Deck crew hook a line to this handle, one near each end of an underwater vehicle; 24 a year. It stands on a bracket with two sockets, 16.5 mm across, 10 mm deep and 100 mm apart between centres. An M8 screw comes up through the floor of each socket and reaches 17 mm beyond it. Midway between the sockets the vehicle's skin passes up to 33 mm above their rims, and a hook 20 mm thick must go between skin and handle. The line may pull straight up with 5.3 kN. Salt water and knocks from steel hooks are normal.

The handle gets knocked by hooks and lives in salt water, so it is bare 316 rod, bent cold to a U. One rod without welds leaves no seam to corrode or crack.

The rod is 16 mm, to suit the sockets, with its legs 100 mm apart and its crown 74 mm above the feet, on centrelines. Less the 10 mm in the sockets and half the rod, 56 mm is clear above the rims. The skin takes 33 of that and leaves 23 mm for the hook.

With both feet held, a 5.3 kN pull at mid-crown bends it with about 84 N m. The rod's section modulus is 402 mm³, so the stress is 210 MPa, right at the yield point of annealed 316, about 205 MPa. The rod may take a slight set there, though a round section carries 1.7 times that moment before it folds. The 30 mm bends shorten the straight crown and help a little. Each foot is tapped M8, 19 mm deep, 2 mm more than the screw needs.

The part in CadQuery (millimetres):

```python
"""Bail."""

import cadquery as cq

PITCH = {3: 0.5, 4: 0.7, 5: 0.8, 6: 1, 8: 1.25, 10: 1, 12: 1.25, 16: 1, 20: 1.5}
BAIL_D = 16
BAIL_SPAN = 100
BAIL_H = 64
BAIL_BEND = 30
BAIL_SOCKET = 10


def hole(body, places, d, depth):
    return body.cut(cq.Workplane("XY").pushPoints(places).circle(d / 2).extrude(depth))


def tapped(body, places, d, depth):
    """A thread at its major diameter, with the tap drill's run-out below it."""
    body = hole(body, places, d, depth)
    return hole(body, places, d - PITCH[d], depth + 2.5 * PITCH[d])


d = BAIL_D
width = BAIL_SPAN
height = BAIL_H + BAIL_SOCKET
bend = BAIL_BEND
thread = 8

path = (
    cq.Workplane("XZ")
    .moveTo(-width / 2, 0)
    .lineTo(-width / 2, height - bend)
    .tangentArcPoint((-width / 2 + bend, height), relative=False)
    .lineTo(width / 2 - bend, height)
    .tangentArcPoint((width / 2, height - bend), relative=False)
    .lineTo(width / 2, 0)
)
rod = cq.Workplane("XY").moveTo(-width / 2, 0).circle(d / 2).sweep(path)
rod = tapped(rod, [(width / 2, 0), (-width / 2, 0)], thread, 2.5 * thread - 1)

result = rod
```
